Backbone of a 133 g indoor walking toy, lifted by its handle. Datum: drive shaft's centre; X forward, Z up, mm.

- AA cell (max 14.5 × 50.5) along X: minus end X 17.5, axis Z 20.45. Wire contacts need upright walls at X 24.2 and −33.9, 1.25 thick there; their necks are Ø4.6.
- Leg units: Ø4 bores at X ±7.8, Z 13.3; mouths Y ±22, 5.7 deep.
- Gearbox below: top Z 11.3, sides Y ±9.5; ears Z 9–10.9, Ø3 holes at X 10, Y ±12.3.
- Strap hooks at X 24.5: legs 10 wide, Y ±11.05 to ±12.65, catching above Z 13.3.
- Handle feet from above at X 0: 3.4 thick, Y ±9.85 to ±13.9; 0.7 outward barbs catch at Z 8.6.
- Switch below X −42.5: holes 16 apart, 3 mm knob through the deck, 3 travel in Y. Its cover: flange 8.7 × 21.2, Ø2.2 holes.
- Two Ø1.2 leads pass through.

200,000 yearly.

Everything meets at one plate, so I mould it in ABS as a single piece. The plate fills Z 11.3 to 13.3. Its top lies level with the leg units' bores, so the mould can part there, through the axes of the four posts, and these need no slides.

The posts are 4 mm with four crush ribs at the tip, and reach 5.5 mm into the bores. Gussets 1.2 mm thick stiffen them up to the bores' mouths.

The cradle is 15 mm wide inside and open above, so a child can lift the cell out. Each end wall has a slot with a 4.3 mm throat, which the 4.6 mm neck snaps past. Below the throat the slot is 4.7 mm wide, so steel drawn upward would catch by 0.2 mm a side: the mould needs a small slide at each end wall, drawn outward along X.

The handle's sockets run down to Z 8.8, 0.2 mm above the barbs' catch. Below the plate, 1.4 mm walls close three sides; the inward side is open.

Underneath, a shallow rim locates the switch cover. The pegs for cover and gearbox are ribbed down to their roots; a neck there would lock them in the mould.

The model, in build123d:

```python
"""Deck."""

from itertools import product as every
from build123d import *

DRAFT, SLIGHT_DRAFT = 1, 0.6
PLAY = 0.3
SLIP = 0.1  # play of what is pushed in and stays
GRIP, CRUSH_RIB = 0.02, 0.4  # a press fit is only so tight across: crush ribs hold it
RIB_BITE = 0.15
LEAD_IN, SEAT_L = 0.4, 2.8
MODULE_Y = 32.5
SOCKET_AT = (7.8, 13.3)
SOCKET_OUT = 10.5
POST_D = 4
CASE_H = 11.3
CASE_W = 9.5
CASE_EAR_AT = (10, 12.3)
CASE_PEG_D = 3
DECK_UNDER, DECK_TOP = CASE_H, SOCKET_AT[1]
DECK_REAR, DECK_W, DECK_CORNER = -48.5, 27, 5
NOSE_FROM, NOSE_WIDEST, NOSE_W, NOSE_POINT, NOSE_R = 5, 22, 31, 61.5, 8
POST_END = 27.5
GUSSET_T, GUSSET_H = 1.2, 7
CELL_D, CELL_L, CELL_BASE_X = 14.3, 50.3, 17.5  # IEC LR6 (AA)
CELL_Z = DECK_TOP + CELL_D / 2
CRADLE_W, CRADLE_WALL, CRADLE_SIDE_H, CRADLE_END_H = 15, 1.4, 10.3, 12.2
LEAD_D, LEAD_HOLES = 1.2, [(-33, -11), (34, 11.6)]
WIRE_D, NECK_R, WALL_GRIP = 0.6, 2, 1.6
SLOT_THROAT = 4.3  # the neck, 4.6 across, snaps past it
SPRING_FITTED = 5.6
MINUS_X, PLUS_X = CELL_BASE_X + SPRING_FITTED + WIRE_D / 2, CELL_BASE_X - CELL_L - WIRE_D / 2
FRONT_WALL_X, REAR_WALL_X = MINUS_X + WALL_GRIP / 2, PLUS_X - WALL_GRIP / 2
SWITCH_X, SWITCH_HOLES, SWITCH_PEG_D = -42.5, 16, 2.2
SWITCH_FLANGE = (5.8, 20.5, 0.4)
KNOB = 3
KNOB_TRAVEL = 3
COVER_WALL = 1.2
COVER_FLANGE = (8.7, 21.2, 1.8)
COVER_BOSS_H = 3.8
SEAT_H = 2
HANDLE_D = 3.4
HANDLE_FOOT_Y = 12.2
HANDLE_SLOT_IN, HANDLE_SOCKET_IN = CRADLE_W / 2 + CRADLE_WALL + 0.05, CASE_W + 0.25
HANDLE_SOCKET_UNDER, HANDLE_SOCKET_WALL = 8.8, 1.4
STRAP_X = 24.5
STRAP_W = 10
STRAP_T = 1.6
STRAP_SPLAY = 1.5
ON_FLOOR = (Align.CENTER, Align.CENTER, Align.MIN)


def level(z):
    return Plane.XY.offset(z)


def crush_ribs(crest_r, way, count=4, first=0):
    """Vee ribs with their crests on that radius, pointing outward (1) or inward (-1)."""
    with BuildSketch() as ribs:
        with PolarLocations(crest_r - way * CRUSH_RIB, count, start_angle=first):
            RegularPolygon(CRUSH_RIB, 4)
    return ribs.sketch


def ribbed_peg(hole_d, length, seat_l=SEAT_L):
    """A peg from z = 0 upward for that hole. Only the seat at its tip grips, with a lead-in and four crush ribs."""
    r = (hole_d + GRIP) / 2
    with BuildPart() as peg:
        Cylinder((hole_d - SLIP) / 2, length, align=ON_FLOOR)
        with BuildSketch(level(length - seat_l)):
            Circle(r)
            add(crush_ribs(hole_d / 2 + RIB_BITE, 1))
        extrude(amount=seat_l)
        with BuildSketch(Plane.XZ):
            Polygon((r - LEAD_IN / 2, length), (r + LEAD_IN, length), (r + LEAD_IN, length - 3 * LEAD_IN), align=None)
        revolve(axis=Axis.Z, mode=Mode.SUBTRACT)
    return peg.part


wall_y = CRADLE_W / 2 + CRADLE_WALL
cradle_l, cradle_x = FRONT_WALL_X - REAR_WALL_X, (FRONT_WALL_X + REAR_WALL_X) / 2
socket_mouth = MODULE_Y - SOCKET_OUT
with BuildPart() as deck:
    with BuildSketch(level(DECK_UNDER)) as outline:
        with BuildLine():
            Polyline((DECK_REAR, 0), (DECK_REAR, DECK_W / 2), (NOSE_FROM, DECK_W / 2))
            ThreePointArc((NOSE_FROM, DECK_W / 2), (NOSE_WIDEST, NOSE_W / 2), (NOSE_POINT, 0))
            mirror(about=Plane.XZ)
        make_face()
        fillet(outline.vertices().group_by(Axis.X)[0].filter_by(lambda v: abs(v.Y) > 1), DECK_CORNER)
        fillet(outline.vertices().sort_by(Axis.X)[-1], NOSE_R)
    extrude(amount=DECK_TOP - DECK_UNDER)
    draft(deck.faces().filter_by(Axis.Z, reverse=True), level(DECK_TOP).reverse(), DRAFT)
    # Sockets for the handle's feet, open towards the gearbox
    for start, wall, taper, mode in ((HANDLE_SOCKET_IN, HANDLE_SOCKET_WALL, DRAFT, Mode.ADD), (HANDLE_SLOT_IN, 0, -SLIGHT_DRAFT, Mode.SUBTRACT)):
        end = HANDLE_FOOT_Y + HANDLE_D / 2 + wall
        with BuildSketch(level(DECK_TOP).reverse()):
            with GridLocations(0, start + end, 1, 2):
                RectangleRounded(HANDLE_D + SLIP + 2 * wall, end - start, 0.1 + wall)
        extrude(amount=DECK_TOP - HANDLE_SOCKET_UNDER, taper=taper, mode=mode)
    # Slots for the strap and the knob, holes for the leads
    with BuildSketch(level(DECK_UNDER)):
        with Locations((STRAP_X, 0)):
            with GridLocations(0, 2 * (CASE_W + SLIP) + STRAP_SPLAY + STRAP_T, 1, 2):
                Rectangle(STRAP_W + PLAY, STRAP_SPLAY + STRAP_T)
        with Locations(*LEAD_HOLES):
            Circle(LEAD_D / 2 + 0.4)
        with Locations((SWITCH_X, 0)):
            RectangleRounded(KNOB + 0.8, KNOB + KNOB_TRAVEL + 0.8, 0.4)
    extrude(amount=DECK_TOP - DECK_UNDER, mode=Mode.SUBTRACT)
    # Cell cradle, with a keyhole for a terminal in each end wall
    for grow, taper, mode in ((CRADLE_WALL, SLIGHT_DRAFT, Mode.ADD), (-CRADLE_WALL, -SLIGHT_DRAFT, Mode.SUBTRACT)):
        with BuildSketch(level(DECK_TOP)):
            with Locations((cradle_x, 0)):
                Rectangle(cradle_l + grow, CRADLE_W + CRADLE_WALL + grow)
        extrude(amount=CRADLE_END_H, taper=taper, mode=mode)
    with Locations((cradle_x, 0, DECK_TOP + CRADLE_SIDE_H)):
        Box(cradle_l - 6, DECK_W, CRADLE_END_H, align=ON_FLOOR, mode=Mode.SUBTRACT)
    with BuildSketch(Plane.YZ.offset(cradle_x)):
        with Locations((0, CELL_Z)):
            slot_r = NECK_R + WIRE_D / 2 + 0.05
            Circle(slot_r)
            side = [(SLOT_THROAT / 2, 0), (SLOT_THROAT / 2, NECK_R - LEAD_IN), (slot_r + 0.7, CELL_D / 2)]
            Polygon(*side, *[(-y, z) for y, z in reversed(side)], align=None)
    extrude(amount=cradle_l, both=True, mode=Mode.SUBTRACT)
    # Posts for the leg modules; the gussets end against the sockets
    for x, way in every((SOCKET_AT[0], -SOCKET_AT[0]), (1, -1)):
        with Locations(Plane((x, way * (wall_y - 0.5), DECK_TOP), x_dir=(1, 0, 0), z_dir=(0, way, 0))):
            add(ribbed_peg(POST_D, POST_END - wall_y + 0.5))
        with BuildSketch(level(DECK_TOP)):
            with Locations((x, way * (socket_mouth + wall_y - 0.7) / 2)):
                Rectangle(GUSSET_T + 0.1, socket_mouth - wall_y + 0.7)
        gusset = extrude(amount=GUSSET_H, taper=SLIGHT_DRAFT, mode=Mode.PRIVATE)
        add(split(gusset, Plane((x, way * wall_y, DECK_TOP + GUSSET_H), z_dir=(0, way * (GUSSET_H - 2.8), socket_mouth - wall_y)), Keep.BOTTOM, mode=Mode.PRIVATE))
    # Underneath: the switch's seat, and pegs for its cover and for the gearbox, ribbed down to their roots so that they leave the mould
    for wall, taper, mode in ((COVER_WALL, DRAFT, Mode.ADD), (0, 0, Mode.SUBTRACT)):
        with BuildSketch(level(DECK_UNDER).reverse()):
            with Locations((SWITCH_X, 0)):
                RectangleRounded(COVER_FLANGE[0] + PLAY + 2 * wall, COVER_FLANGE[1] + PLAY + 2 * wall, 3 + wall)
        extrude(amount=SEAT_H, taper=taper, mode=mode)
    for x, y, diameter, length in ((SWITCH_X, SWITCH_HOLES / 2, SWITCH_PEG_D, SWITCH_FLANGE[2] + COVER_BOSS_H), (*CASE_EAR_AT, CASE_PEG_D, SEAT_L)):
        with Locations(*[Location((x, way * y, DECK_UNDER), (180, 0, 0)) for way in (1, -1)]):
            add(ribbed_peg(diameter, length, seat_l=length))

result = deck.part
```
